- Job: prop the side of a welded oil tank, and the belt along that side, from the skid below.
- Datum: the line where the plane of the tank's side meets the skid's top.
- Tank side: 4 mm mild-steel sheet, upright.
- Belt: a flat bar lying level, its underside 170 mm above the datum. It reaches 60 mm out from the tank, and a weld seam runs in the corner under it.
- Skid: a channel with a 5 mm web. The rib stands on its flange, over the web.
- Load, when the relief valve opens at 32 kPa on the floor: 3.2 kN outward at the belt, and 1.2 kN outward 97 mm up.
- Room: no farther out than the belt.
- Outdoors, -25 to 40 °C in the shade.
- Quantity: 4000 a year.

The rib is a short upright cantilever, loaded in its own plane. A flat plate on edge does that with the least steel, so it is laser-cut from 8 mm S235 and needs no bend.

It is 170 mm high, to meet the belt's underside, and 57 mm wide, which ends 3 mm inside the belt's edge. The moment at its foot is 3.2 x 170 + 1.2 x 97 = 660 N m. Over 8 x 57² / 6 = 4330 mm³ that gives 152 MPa against a yield of 235, without counting the tank's sheet that is welded to it.

The 8 mm plate covers the skid's 5 mm web, so the load goes straight down into the web and does not bend the flange.

One corner is cut off by 10 mm. A square corner would foul the seam between belt and tank.

The model, in OpenSCAD:

```openscad
// Skid rib. Stands over a skid channel's web, and props the tank's side and its belt.
// Drawn lying flat: X points out from the tank, Y points up, and the datum line is the Z axis.

$fn = 96;

GAUGE_X = 760;
SKID_H = 70;
SKID_GAP = 130;
TANK_X = 258;
BELT_Z = 240;
RIB_W = (GAUGE_X - SKID_GAP) / 2 - TANK_X;
RIB_H = BELT_Z - SKID_H;
RIB_T = 8;
RIB_COPE = 10;

module rib() {
    linear_extrude(height = RIB_T, center = true)
        polygon([
            [0, 0],
            [RIB_W, 0],
            [RIB_W, RIB_H],
            [RIB_COPE, RIB_H],  // clears the belt's seam
            [0, RIB_H - RIB_COPE]
        ]);
}

rib();
```
